The hot chamber of a benchtop vacuum oven slides into its cabinet from behind and is then bolted down. Four feet carry it.

- Span the 18 mm between a slide strip below and a stiffening hoop above. The hoop is a channel of 1.5 mm stainless 304, 40 mm wide in the sliding direction, of which the middle 34 mm is flat.
- The strip is glass-polyester laminate, 40 mm wide across the sliding direction. The foot must slide along it without digging in.
- An M6 bolt comes up through the strip under the hoop's middle and ends 8 mm above the strip. Only its head can be reached, from below.
- Load: up to 300 N downward.
- The hoop runs at about 200 °C; little heat may reach the laminate.
- The surrounding blanket leaves an opening 44 mm across and 40 mm along the sliding direction.
- 4,000 a year.

A small channel bridges the gap, with its back on the strip and its two legs up against the hoop. It is laser cut and folded from 1.5 mm stainless 304, like the hoop, so the two weld together and are passivated as one.

The channel is 34 mm wide outside, which puts its legs at the edges of the hoop's flat. Its bends lie across the sliding direction. Their 3 mm outer radius leads the foot over the laminate, where a cut edge would scrape.

The legs are 40 mm long, so heat has only 2 × 40 × 1.5 = 120 mm² of steel to pass through; a solid block of the same outline would offer 1,360 mm². The load asks for no more: 300 N / 120 mm² is 2.5 MPa.

An 8.7 mm hole in the back takes a pressed-in M6 nut, because nobody can hold a loose one there once the chamber is in place.

CAD program (build123d, mm):

```python
"""Chamber foot, drawn upside down: the face that lies on the slide strip is z = 0, and the legs point toward -z, to the hoop.
It slides along y, and its bends lead it along the strip."""

from build123d import *

CLINCH = {3: (6.3, 4.2, 1.5), 4: (7.9, 5.4, 2), 6: (11, 8.7, 4)}  # body, hole in the sheet, height
HEIGHT = 500
BASE_Z = 68  # underside, on the castors
MID_Z = BASE_Z + HEIGHT / 2
BASE_T = 1.5
BEARER_H = 20
CHAMBER_H = 345
WALL = 3
OUTER_H = CHAMBER_H + 2 * WALL
RIB_W = 40
RIB_H = 30
RIB_T = 1.5
SLIDE_W = 40
SLIDE_T = 5
BEARER_Z = BASE_Z + BASE_T + BEARER_H
CHAMBER_FOOT_Z = BEARER_Z + SLIDE_T
CHAMBER_FOOT_H = MID_Z - OUTER_H / 2 - RIB_H - CHAMBER_FOOT_Z


def folded(points, t, r=None):
    """The section of a sheet folded along these corners of its middle plane; inside radius r, or one thickness."""
    with BuildSketch() as section:
        with BuildLine():
            FilletPolyline(*points, radius=(r or t) + t / 2)
        trace(line_width=t)
    return section.sketch


def channel(width, depth, t, lip=0):
    """A U with its back on the x axis and its legs toward -y, turned inward by lip."""
    x, y = (width - t) / 2, -t / 2
    leg = [(x, y), (x, t / 2 - depth), (width / 2 - lip, t / 2 - depth)] if lip else [(x, y), (x, -depth)]
    return folded([(-u, v) for u, v in reversed(leg)] + leg, t)


def rib(length, width=RIB_W, height=RIB_H):
    with BuildPart() as bar:
        extrude(Plane.YZ * channel(width, height, RIB_T), length / 2, both=True)
    return bar.part


with BuildPart() as foot:
    add(rib(SLIDE_W, RIB_W - 4 * RIB_T, CHAMBER_FOOT_H))
    Hole(CLINCH[6][1] / 2, RIB_T)

result = foot.part
```
